Above a robot's track beam, a roller carries the returning rubber track. This plate holds the outboard end of its axle. Sizes are from the roller's axis, forward and up.

- Axle: 20 mm, clamped by an M20 nut; it must lift out upward once the track is off.
- Beam: a vertical wall with its flat face ending 172 below the axis, available from 78 behind it forward. The plate sits on its outside for good.
- Track: its inner face passes 56 above the axis, and falls 22 degrees to the rear and 8 to the front.
- Load: 2 kN, nearly straight down.
- A stiffening rib will be welded along the front edge and needs 160 mm of straight slope.
- Keep a flat area of 128 by 55 for a type plate, from 78 behind to 50 ahead and 144 to 89 below.
- 50 a year, in mud and stones.

The load is small and lies in the plate's plane, so 6 mm S355 is ample: 2,000 N on a 20 by 6 mm seat is 17 MPa. The part is a flat laser-cut blank.

The axle sits in a 20.6 mm slot that is open at the top. Track load presses it on to the round bottom, and the axle lifts out once its nuts are slack. At the axle's height at least 38 mm of plate stands on each side of the slot for the nut to clamp.

The foot is 236 mm long and overlaps the beam's flat wall by 16 mm, which gives a long weld. From there the front edge slopes up over 219 mm, straight enough for the rib. The top lies 22 mm above the axis and its corners are rounded, so the track clears the plate by more than 22 mm. The rear edge runs out to a rounded corner 162 mm behind the axis. The type plate's area stays uncut.

The model, in CadQuery:

```python
"""Rear ear.

x runs forward and z up; the roller's axis lies at x = 278, z = 403, and y = 0 is the middle of the plate's thickness.
"""

import cadquery as cq

TOP_ROLLERS = [(278, 403), (790, 328)]
AXLE_SLOT = 20.6
EAR_T = 6
REAR_EAR = [(200, 215), (436, 215), (436, 244), (312, 425), (243, 425), (112, 345)]

roller = TOP_ROLLERS[0]

plate = (
    cq.Workplane("XZ")
    .polyline(REAR_EAR)
    .close()
    .extrude(EAR_T / 2, both=True)
    .edges("|Y").edges(">>Z[1] or >>Z[2]").fillet(10)
    .edges("|Y").edges("<Z").fillet(5)
    .edges("|Y").edges(">Z").fillet(20)
)

axle_slot = (
    cq.Workplane("XZ")
    .center(roller[0], roller[1] + 20)
    .slot2D(40 + AXLE_SLOT, AXLE_SLOT, 90)
    .extrude(EAR_T, both=True)
)

result = plate.cut(axle_slot)
```
